Steering a van's sliding door round the bend of its rail falls to a pair of these parts per unit, 100,000 a year. Each spins on an upright steel pin, 9.7 mm across, in the 12 mm between a steel plate below and the pin's 16 mm head above. It runs in a painted channel 22 mm wide whose walls start 2.5 mm above the plate, and must touch one wall at a time. The side force reaches 150 N but only briefly, between −40 and 90 °C, and the grease from assembly has to last.

Short spells of load let me leave out a ball bearing. Acetal runs directly on the greased pin, at a mean pressure of only 150 / (9.7 × 11.5) = 1.3 MPa.

The tread is 21 mm across, so a roller pressed on one wall clears the other by 1 mm. It is 8 mm wide and stands on a hub 13.5 mm across and 3.5 mm high, which lifts it clear of the plate and above the walls' lower edge. The total of 11.5 mm leaves 0.5 mm of end play.

Moulded solid, the roller would be over 5 mm thick between bore and tread and would sink. A ring groove, 1.2 mm wide and 4.8 mm deep, splits that into walls of about 1.8 and 2.6 mm. It opens upward, under the pin's head, which roofs it against falling grit but doesn't seal it: the end play leaves a gap of up to 0.5 mm. Grit can get through it to the greased bore too, so whether the grease lasts is still open: the rollers must be run in dust and splash water before release. The bore is 10 mm at its waist and opens toward both ends for draft, so play grows from 0.3 mm to about 0.4 mm at the mouths.

The part in FreeCAD (millimetres):

```python
"""Guide roller."""

import math

import FreeCAD as App
import Part
from FreeCAD import Vector

GUIDE_D, GUIDE_EDGE = 21, 0.8
GUIDE_W, GUIDE_BORE, HUB_D, HUB_H = 8, 10, 13.5, 3.5
CORE_W = 1.2
CORE_DEPTH = 4.8
DRAFT, RUNNING_DRAFT = 1, 0.5  # the second on treads and bores
GUIDE_END_PLAY = 0.5
JOURNAL_L = HUB_H + GUIDE_W + GUIDE_END_PLAY

UP, DOWN = Vector(0, 0, 1), Vector(0, 0, -1)


def drafted(radius, length, draft, z, direction):
    """A round boss from height z that narrows by the draft angle along its length."""
    end_radius = radius - length * math.tan(math.radians(draft))
    return Part.makeCone(radius, end_radius, length, Vector(0, 0, z), direction)


def circles(shape):
    return [e for e in shape.Edges if isinstance(e.Curve, Part.Circle)]


def tread(diameter, width):
    """A disc about the origin that narrows toward its pin's root, so that the draft lies flat on the rail under load."""
    return drafted(diameter / 2, width, RUNNING_DRAFT, width / 2, DOWN)


roller = tread(GUIDE_D, GUIDE_W)
roller = roller.makeFillet(GUIDE_EDGE, circles(roller))

hub = drafted(HUB_D / 2, HUB_H, DRAFT, -GUIDE_W / 2, DOWN)
roller = roller.fuse(hub).removeSplitter()
hub_root = [
    e
    for e in circles(roller)
    if abs(e.Curve.Center.z + GUIDE_W / 2) < 0.1 and e.Curve.Radius < HUB_D / 2 + 0.5
]
roller = roller.makeFillet(CORE_W / 2, hub_root)

waist = GUIDE_W / 2 - CORE_DEPTH
inset = CORE_DEPTH * math.tan(math.radians(DRAFT))
groove = Part.makeCone(
    HUB_D / 2 + CORE_W - inset, HUB_D / 2 + CORE_W, CORE_DEPTH, Vector(0, 0, waist)
).cut(Part.makeCone(HUB_D / 2 + inset, HUB_D / 2, CORE_DEPTH, Vector(0, 0, waist)))
groove_floor = [e for e in circles(groove) if abs(e.Curve.Center.z - waist) < 0.1]
groove = groove.makeFillet(CORE_W / 3, groove_floor)
roller = roller.cut(groove)

for direction in (UP, DOWN):  # the bore opens to both ends
    roller = roller.cut(
        drafted(GUIDE_BORE / 2, JOURNAL_L, -RUNNING_DRAFT, waist, direction)
    )

result = roller
Part.show(result)
```
